In a robot's forearm a motor drives the tool axis through two toothed belts in series. This shaft joins them: it carries the large pulley of the first belt and the small pulley of the second.

Distances run outward from the outer face of the outer bearing.
- Two ball bearings 10 x 22 x 6, whose far faces are 27 mm apart. Their inner rings must not be squeezed toward each other.
- Pulleys 14 wide, bore 10, centred at 13 and 28 mm. Each has a keyway for a 3 x 3 x 10 key, with a set screw opposite.
- A cover's inside lies at 39 mm.
- Peak torque 1.9 N m. The belts pull sideways with up to 120 N at the first pulley and 350 N at the second.
- The shaft must not slide either way.
- 300 a year; dry, closed space.

Both pulleys overhang the bearings, so bending decides the diameter. At the middle of the outer bearing the moment is at most 350 × 31 + 120 × 16, or 12.8 N m. On 10 mm that is about 130 MPa, comfortable for C45, so the shaft can keep the bearings' and pulleys' own bore size along its length.

A collar, 13 across and 6 long, fills the space between the outer bearing and the first pulley and stops the shaft moving inward. An M4 thread in the inner end takes a screw and washer that stop it moving outward. The shaft ends 0.1 mm beyond the inner bearing, so the washer seats on the shaft and the bearings keep their play.

The two keyways, 1.8 deep, lie in line and can be milled in one clamping. The rest is turned from bar, 62.1 mm long, and ends 4 mm short of the cover.

CAD program (CadQuery, mm):

```python
"""Idler shaft. z runs outward; the outer face of the outer bearing, the brief's datum, lies at z = 5."""

import cadquery as cq

KEY_W = 3
KEY_L = 10
KEY_IN_SHAFT = 1.8
LEAD = 0.5  # lead-in chamfer
PITCH = {4: 0.7}

PULLEY_W = 14
SMALL_BEARING_BORE = 10
NEAR_FLOOR = 68
PLATE_T = 5
NEAR_PAD = NEAR_FLOOR + 1
J6_MOTOR_BELT_Y = -87
J6_WRIST_BELT_Y = -102
SEAT_BOSS_L = 22
SHAFT_COLLAR = 13


def tap_drill(d, pitch):
    return round((d - pitch) * 20 + 0.01) / 20


def shaft_profile(start, collar_from, collar_to, end):
    r = SMALL_BEARING_BORE / 2
    return [
        (0, start),
        (r - LEAD, start),
        (r, start + LEAD),
        (r, collar_from),
        (SHAFT_COLLAR / 2, collar_from),
        (SHAFT_COLLAR / 2, collar_to),
        (r, collar_to),
        (r, end - LEAD),
        (r - LEAD, end),
        (0, end),
    ]


IDLER_SHAFT = (
    -SEAT_BOSS_L - 0.1,
    PLATE_T,
    -J6_MOTOR_BELT_Y - NEAR_PAD - PULLEY_W / 2,
    -J6_WRIST_BELT_Y - NEAR_PAD + PULLEY_W / 2,
)
shaft = (
    cq.Workplane("XZ")
    .polyline(shaft_profile(*IDLER_SHAFT))
    .close()
    .revolve(360, (0, 0), (0, 1))
)

# the washer seats on the shaft, and leaves the bearings their play
IDLER_END_M, IDLER_END_DEPTH = 4, 9
pitch = PITCH[IDLER_END_M]
shaft_end = cq.Workplane("XY", origin=(0, 0, IDLER_SHAFT[0]))
thread = shaft_end.circle(IDLER_END_M / 2).extrude(IDLER_END_DEPTH)
drill = shaft_end.circle(tap_drill(IDLER_END_M, pitch) / 2).extrude(IDLER_END_DEPTH + 2 * pitch)

# In line on the shaft's -x side, opposite the hubs' set screws.
IDLER_KEYS = [-J6_MOTOR_BELT_Y - NEAR_PAD, -J6_WRIST_BELT_Y - NEAR_PAD]
keyways = (
    cq.Workplane("YZ", origin=(-SMALL_BEARING_BORE / 2, 0, 0))
    .pushPoints([(0, z) for z in IDLER_KEYS])
    .slot2D(KEY_L, KEY_W, 90)
    .extrude(KEY_IN_SHAFT)
)

result = shaft.cut(thread).cut(drill).cut(keyways)
```
